- Fixed half of the clamp that holds a cutting torch on a robot's arm.
- Datum: torch axis, 106 mm above the nozzle's tip; x points to the arm, y across, z up the torch.
- Torch: brass barrel, 26 mm across, 0.53 kg, with three hoses pulling on it.
- Behind: a 2 mm guard sheet whose front face is at x = 26 mm, backed by the arm's holder. Two M5 threads in the holder lie at y = ±8, z = 4 mm, and the sheet has clearance holes there.
- In front: a loose clamp half with two M4 screws along x, at y = ±16.5, z = 0 mm.
- The torch must come out without disturbing the guard.
- The nozzle runs at 300 °C; slag and sparks.
- Two a year.

To take the torch out alone, the saddle needs its own screws to the arm, apart from those that close the clamp. The holder's threads for them lie under the barrel.

The two M5 screws are therefore counterbored from the torch's side, to 18 mm behind its axis. Their heads end about 0.5 mm below the barrel's surface, and 8 mm of metal stays under them. An M5 x 20 then passes the 2 mm guard and leaves 10 mm in the holder.

The block is 42 mm wide and 22 mm along the torch, with a half-round seat of 13 mm radius. Its face stops 0.5 mm short of the torch axis, so the clamp closes on the barrel and not on itself. M4 threads run through at ±16.5 mm.

It is brass C360, which grows with heat like the barrel and machines easily. The outline is profiled from bar, then counterbored and tapped.

The part in FreeCAD (millimetres):

```python
"""Torch saddle."""

import FreeCAD as App
import Part
from FreeCAD import Vector

TORCH_D = 26
GUARD_X = 26
CLAMP_H = 22
CLAMP_SCREWS = 16.5
SADDLE_SCREWS, SADDLE_SEAT = [(-8, 4), (8, 4)], 18  # under the torch
CLEAR = {3: 3.4, 4: 4.5, 5: 5.5, 6: 6.6, 8: 9, 10: 11}
COUNTERBORE = {3: 6.5, 4: 8, 5: 10, 6: 11, 8: 15}


def plain(d, depth, at, way):
    return Part.makeCylinder(d / 2, depth, at, way)


def counterbored(m, sink, depth, at, way):
    return plain(COUNTERBORE[m], sink, at, way).fuse(plain(CLEAR[m], depth, at, way))


def clamp_half(corners, length, hole):
    """z along the torch, from its axis toward +x."""
    points = [Vector(x, y, -CLAMP_H / 2) for x, y in corners]
    body = Part.Face(Part.makePolygon(points + points[:1])).extrude(Vector(0, 0, CLAMP_H))
    tools = [Part.makeCylinder(TORCH_D / 2, CLAMP_H, Vector(0, 0, -CLAMP_H / 2))]
    tools += [plain(hole, length, Vector(length, k * CLAMP_SCREWS, 0), Vector(-1, 0, 0)) for k in (-1, 1)]
    return body.cut(tools)


half = CLAMP_SCREWS + 4.5
saddle = clamp_half([(0.5, -half), (GUARD_X, -half), (GUARD_X, half), (0.5, half)], GUARD_X, 4)
for y, z in SADDLE_SCREWS:
    saddle = saddle.cut(counterbored(5, SADDLE_SEAT, GUARD_X, Vector(0, y, z), Vector(1, 0, 0)))

result = saddle.removeSplitter()
Part.show(result)
```
